- Holds one end of a high-voltage fuse and carries its current, up to 63 A.
- Datum: the fuse's axis, at the middle of its end cap.
- Cap: Ø45 nominal, 44 to 46 in practice, 33 long.
- Support: a flat copper bar 40 wide, whose face lies 30 mm from the axis, with an M8 thread level with the cap's middle.
- The fuse is pushed in and pulled out sideways, square to the bar, by hand and without tools.
- When it blows, the fuse's striker kicks it lengthwise. The clip must stop it from leaving, and still leave about 3 mm of play beyond the cap's end.
- Contact must stay good for decades in damp indoor air.
- 1,800 a year.

Spring and conductor in one piece calls for beryllium copper. I use mill-hardened strip, 0.91 thick, laser-cut and bent on a multi-slide. The legs are 26 wide and the tab unfolds 24 beyond their edge, so the blank needs strip over 50 wide. The laser's fume carries beryllium, which harms the lungs, so it must be extracted at the cut. Bare, the clip would miss the need for a contact that lasts decades in damp air, because oxide would creep in under the legs' light grip. So I have it silver-plated, 8 µm thick, after bending, which also covers the cut edges and keeps the silver from cracking in the bends. Two legs share 63 A: 63 / (2 x 23.7) = 1.3 A/mm².

Thin strip matters because caps vary by 2 mm, and a stiffer leg would swing from loose to jammed. With the fuse in, the legs curve round the cap and close to about 42 mm beyond its middle, so they pull the fuse in. Then they flare to a 49 mm mouth. They are bent 4.5° further than they sit, which gives the grip; I estimate 35 to 55 N a leg, to be tested. That brings each tip 3.6 mm further in while the clip is empty, so the mouth is then only 49 - 2 x 3.6 = 42 mm, less than the cap. The cap's round side still wedges it open, but meets the legs close to their tips, whose inner edges I round to 0.3 mm so that they don't scrape it. This is done wet and before plating, because beryllium dust harms the lungs as the fume does.

A tab 16 wide folds round the cap's end, 3 mm beyond it, and takes the striker's kick. Its tip flares outward to lead the cap in. One 8.4 mm hole in the back takes the screw.

CAD program (FreeCAD, mm):

```python
"""Fuse clip, drawn as it sits on a cap of 45. It is made with each leg bent 4.5 degrees further in, to press with an estimated 35 to 55 N
on a cap of 44 to 46. The flared tab takes the striker's kick; it stands 364 from that of the clip at the fuse's other end.
It is silver-plated after bending, 8 microns thick."""

import FreeCAD as App
import Part
from FreeCAD import Vector
from math import cos, radians, sin, tan


def polar(radius, angle):
    return radius * cos(radians(angle)), radius * sin(radians(angle))


THIN = 0.91
BAR_X = 30
CAP_D = 45
CAP_L = 33
CLIP_W = 26
CLIP_VEE = 20
CLIP_THROAT = 15
CLIP_ROOM = 3
CLIP_THREAD = 8
TIP_R = 0.3


def front(y):
    """The sketch plane at y, seen from the front. It extrudes toward the viewer."""
    return App.Placement(Vector(0, y, 0), App.Rotation(Vector(1, 0, 0), 90))


def rounded(corners):
    """A closed outline in XY from corners, each a point and its radius; 0 leaves the corner sharp."""
    bends = []
    for k, (p, r) in enumerate(corners):
        before = (corners[k - 1][0] - p).normalize()
        after = (corners[(k + 1) % len(corners)][0] - p).normalize()
        if r:
            half = before.getAngle(after) / 2
            reach = r / tan(half)
            middle = p + (before + after).normalize() * (r / sin(half) - r)
            bends.append((p + before * reach, middle, p + after * reach))
        else:
            bends.append((p, None, p))
    edges = []
    for k, (start, middle, end) in enumerate(bends):
        edges.append(Part.LineSegment(bends[k - 1][2], start).toShape())
        if middle is not None:
            edges.append(Part.Arc(start, middle, end).toShape())
    return Part.Wire(edges)


def bent(plane, line, thickness, amount, radius=None):
    """A strip bent along its middle line. The inside radius is one thickness, unless it is given or follows a corner's place."""
    radii = [p[2] if len(p) > 2 else radius or thickness for p in line]
    line = [Vector(p[0], p[1], 0) for p in line]
    ways = [(b - a).normalize() for a, b in zip(line, line[1:])]
    lefts = [Vector(-w.y, w.x, 0) for w in (ways[0], *ways, ways[-1])]
    mitres = [(a + b) * (thickness / 2 / (1 + a.dot(b))) for a, b in zip(lefts, lefts[1:])]
    sides = {1: [], -1: []}
    for s, side in sides.items():
        for k, (p, m) in enumerate(zip(line, mitres)):
            r = 0
            if 0 < k < len(line) - 1:
                inside = ways[k - 1].cross(ways[k]).z * s > 0
                r = radii[k] + (0 if inside else thickness)
            side.append((p + m * s, r))
    section = Part.Face(rounded(sides[-1] + sides[1][::-1]))
    return section.extrude(Vector(0, 0, amount)).transformed(plane.toMatrix())


def lyre(leg, t):
    """A spring clip from the middle line of one leg; the first point lies in its back."""
    plane = App.Placement(Vector(0, 0, -CLIP_W / 2), App.Rotation())
    return bent(plane, [*leg[::-1], *((x, -y, *radius) for x, y, *radius in leg)], t, CLIP_W, 2 * t)


cradle, back, stop = CAP_D / 2 - 0.02, BAR_X - THIN / 2, -(CAP_L + THIN) / 2 - CLIP_ROOM
apex = polar((cradle + THIN / 2) / cos(radians(CLIP_VEE + CLIP_THROAT) / 2), 90 - (CLIP_VEE - CLIP_THROAT) / 2)
root, throat = ((x, apex[1] - abs(x - apex[0]) * tan(radians(slope))) for x, slope in ((back, CLIP_VEE), (-9, CLIP_THROAT)))

clip = lyre([root, (*apex, cradle), throat, (-16, 25)], THIN)
clip = clip.makeFillet(TIP_R, [edge for edge in clip.Edges if edge.CenterOfMass.x < -16.1])  # the tips' inner edges, which meet the cap
clip = clip.cut(Part.makeCylinder((CLIP_THREAD + 0.4) / 2, 2 * THIN, Vector(back - THIN, 0, 0), Vector(1, 0, 0)))
clip = clip.fuse(bent(front(8), [(back, 1 - CLIP_W / 2), (back, stop), (18, stop), (12, stop - 2.5)], THIN, 16, 2 * THIN))

result = clip.removeSplitter()
Part.show(result)
```
